- The barrel of a 1 to 50 µL pipetting tool. It joins the tool plate to the tip shaft and guides the tip stripper. Heights are from the plate's top.
- Plate: 5 mm thick, with an M12 × 1 hole.
- Inside, a plunger holder of 7.8 mm moves down from −20 to −44 and must stop there. Its 2 mm plunger goes on into the tip shaft.
- Tip shaft: 5.4 mm across, its top at −45, in line with the plunger. An O-ring of 2 × 1 mm round the plunger lies in an open 3.6 mm recess in that top, and must be held in.
- Stripper: a ring of 13.2 mm bore, underside at −6.5, must stop after 8 mm, at up to 50 N, which push about 19 mm off the axis. Its return spring, 13.8 mm inside and 15.8 mm outside, stands at −32.
- Stripper sleeve: bore 16.4 mm to −35, 11.5 mm to −50.5, 8.4 mm to −60.5.
- Steam at up to 126 °C.
- 250 a year.

Everything here is round and must share one axis, so the barrel is turned from 303 stainless, which stands steam. Thread, outside and the 8 mm bore are cut in one chucking; the shaft's seat follows in a second.

The bore ends at −44 on a floor 1 mm thick, which stops the holder. A 2.4 mm hole in it passes the plunger, but holds the O-ring in the shaft's recess. Below, a seat of 5.5 mm takes 15 mm of the tip shaft, with a thin gap for retaining compound. That length keeps the shaft in line.

Outside, the barrel is 13 mm down to −14.5 and 13.7 mm below. The ring slides on the first and stops on the second after 8 mm. The step offers about 10 mm², on which 50 N would be 5 MPa if spread evenly. Pushed off the axis, the ring lands tilted, on one side. Even on a tenth of the area, 1 mm², that is 50 MPa, and 303 yields at over 200 MPa. A 16 mm flange at −32 carries the spring. A spring of 13.8 mm inside has only 0.1 mm of play on the 13.7 mm barrel, and coiled springs of this size vary by 0.2 mm or more, so some would bind. A barrel of 13.5 mm would free them, but a ring pushed aside by its 0.1 mm of play would have only 0.05 mm of step to land on. The spring must therefore be changed before any are made, and its designer is asked for 14 mm inside and 16 mm outside, which leaves 0.3 mm on the barrel and 0.4 mm in the sleeve. Both diameters must be ordered to ±0.2 mm, or some springs could still bind. At worst that leaves 0.1 mm on the barrel and 0.2 mm in the sleeve, where the spring widens by about 0.1 mm as it is squeezed. Under the flange the barrel narrows to 11 mm and then to an 8 mm nose, so the sleeve passes everywhere.

The model, in CadQuery:

```python
"""Fine cylinder."""

import cadquery as cq

GA16 = 1.52
TOOL_PLATE_T = 5
NUT_Z = (-10, 30)
STROKE = 24
SLEEVE_TRAVEL = 8
LID_Z = -TOOL_PLATE_T - GA16
BORE_1000 = 8
BARREL_LOW = -50
SPRING_SEAT = -32
SMALL_SHAFT_D = 5.4
NOSE_D, NOSE_LOW = 8, -60  # the nose lies inside the sleeve; the tip shaft's seat reaches 15 up from its end
PLUNGER_WAY = 2.4


def turned(*profile):
    """Revolves a profile of (diameter, z) about the z axis."""
    return (
        cq.Workplane("XZ")
        .polyline([(d / 2, z) for d, z in profile])
        .close()
        .revolve(360, (0, 0), (0, 1))
    )


PISTON_LOW = NUT_Z[0] - 10
BORE_FLOOR = PISTON_LOW - STROKE
GLAND_TOP = BORE_FLOOR - 1


def cylinder(*outlet):
    stop = LID_Z - SLEEVE_TRAVEL
    # M12 x 1 into the plate
    return turned((BORE_1000 + 0.8, -0.3), (11, -0.3), (12, -0.8), (12, -3.5), (10.6, -3.5), (10.6, -TOOL_PLATE_T), (13, -TOOL_PLATE_T), (13, stop), (13.7, stop), (13.7, SPRING_SEAT), (16, SPRING_SEAT),
                  (16, SPRING_SEAT - 2), (11, SPRING_SEAT - 2), (11, BARREL_LOW), (NOSE_D, BARREL_LOW), (NOSE_D, NOSE_LOW), *outlet, (BORE_1000, BORE_FLOOR), (BORE_1000, -1.5))


seat = SMALL_SHAFT_D + 0.1

result = cylinder((seat, NOSE_LOW), (seat, GLAND_TOP), (PLUNGER_WAY, GLAND_TOP), (PLUNGER_WAY, BORE_FLOOR))
```
